The lift of our mulcher hangs between pairs of upright plates on the hull's sides. The outer plate of a pair stands free, and a sideways shove on the head would fold it over. This part stiffens the pair, at two heights on each side of the machine.

From the lift's pivot pin, x forward and z up: the two uprights are 82 mm apart, face to face. A cross plate joins them behind, its front face at x -116. The parts lie level, at z -42 and z +135. The heel of the lift arms turns about the pivot with a radius of 61 mm and must pass freely.

Take 9.5 kN sideways, half of what the tracks can push, all on one part. It sits in mud and gets washed with a pressure jet. Quantity: 600 a year, all alike.

The uprights and the cross plate give three edges to weld to, so a flat rectangle is enough. It is laser cut from 12 mm S355 and fills the 82 mm between the uprights.

The length forward is mine to choose. At 54 mm the front edge stands at x -62, outside the 61 mm circle of the arms' heel even at the pivot's own height. One blank therefore fits both levels, whichever way it is turned.

A sideways push runs through the rib from one upright to the other: 9,500 / (54 × 12) = 15 MPa. But it comes in at the pivot, 89 mm ahead of the rib's middle, and so bends the rib in its own plane: 9,500 × 89 / (12 × 54² / 6) = 145 MPa. Together that is 160 MPa, less than half of the 355 MPa at which S355 yields. The welds along both ends, 54 mm long, then hold the outer plate square to the cross plate. They carry the same moment, so they go on both faces of the rib with a 5 mm throat: 9,500 / (54 × 10) + 9,500 × 89 / (10 × 54² / 6) = 192 MPa, against about 240 MPa allowed for fillet welds in S355.

The corners have a 3 mm radius.

The part in OpenSCAD (millimetres):

```openscad
// Cheek rib.
//
// The origin is not the pivot pin: x runs forward from the cross plate's front face,
// y across from the middle between the uprights, z up from the middle of the thickness.

$fn = 96;

CHEEK_GAP = 82;
CHEEK_WEB_T = 12;
CHEEK_RIB_L = 54;

module oblong(x0, x1, y0, y1, radius = 3) {
    translate([x0, y0])
        offset(r = radius)
            offset(delta = -radius)
                square([x1 - x0, y1 - y0]);
}

linear_extrude(height = CHEEK_WEB_T, center = true)
    oblong(0, CHEEK_RIB_L, -CHEEK_GAP / 2, CHEEK_GAP / 2);
```
